We are building a rinse basin that hangs under a bench's deck and drops its water through a valve in its floor. You have its two long side walls, which are alike.

Measure up from the basin's underside and back from the front wall's inner face. A lower floor lies at 0 to 20 mm, an upper one at 120 to 135 mm, and the deck's underside is at 390 mm. Both floors, the front wall and the back wall are 250 mm wide. The front wall is 10 mm thick; the back wall, also 10 mm, has its inner face at 410 mm. All are PP and must join the sides watertight.

Water stands up to 200 mm deep on the upper floor, a pressure of 2 kPa. An air cylinder on the lower floor presses the valve's plug up against the upper one with 483 N. The water is pure, with traces of plating acid, and must not be soiled. 24 walls a year.

Each side is a plain rectangle of PP sheet, 430 x 390 x 10 mm, cut on the panel saw and hot-gas welded. PP resists the traces of acid, gives off no metal into the pure water, and fuses with the other walls.

The length covers the ends of the front and back walls, 10 mm each, so the corner seams can be reached from outside. The height runs from the basin's underside to the deck, so one sheet joins both floors to the deck with no seam between.

Stiffness matters more than strength. Between upper floor and deck 255 mm is free. Even with the full 2 kPa over all of it, bending is 0.002 x 255² / 8 x 6 / 10² = 1 MPa. A 5 mm sheet would bulge eight times as far, and work its seams at every fill and dump.

The cylinder's 483 N tries to part the floors. Over both sides that is 483 / (2 x 410 x 10) = 0.06 MPa.

The part in CadQuery (millimetres):

```python
"""Basin side.

The origin is on the basin's underside, at the middle of the wall's length and
thickness; the front wall's inner face is at y = -205. DECK and BASIN_Z are
heights from the room's floor.
"""

import cadquery as cq

DECK = 925
DECK_T = 20
DECK_UNDER = DECK - DECK_T
BASIN_L = 410
BASIN_T = 10
BASIN_Z = 515
BASIN_H = DECK_UNDER - BASIN_Z

result = cq.Workplane("XY").box(
    BASIN_T, BASIN_L + 2 * BASIN_T, BASIN_H, centered=(True, True, False)
)
```
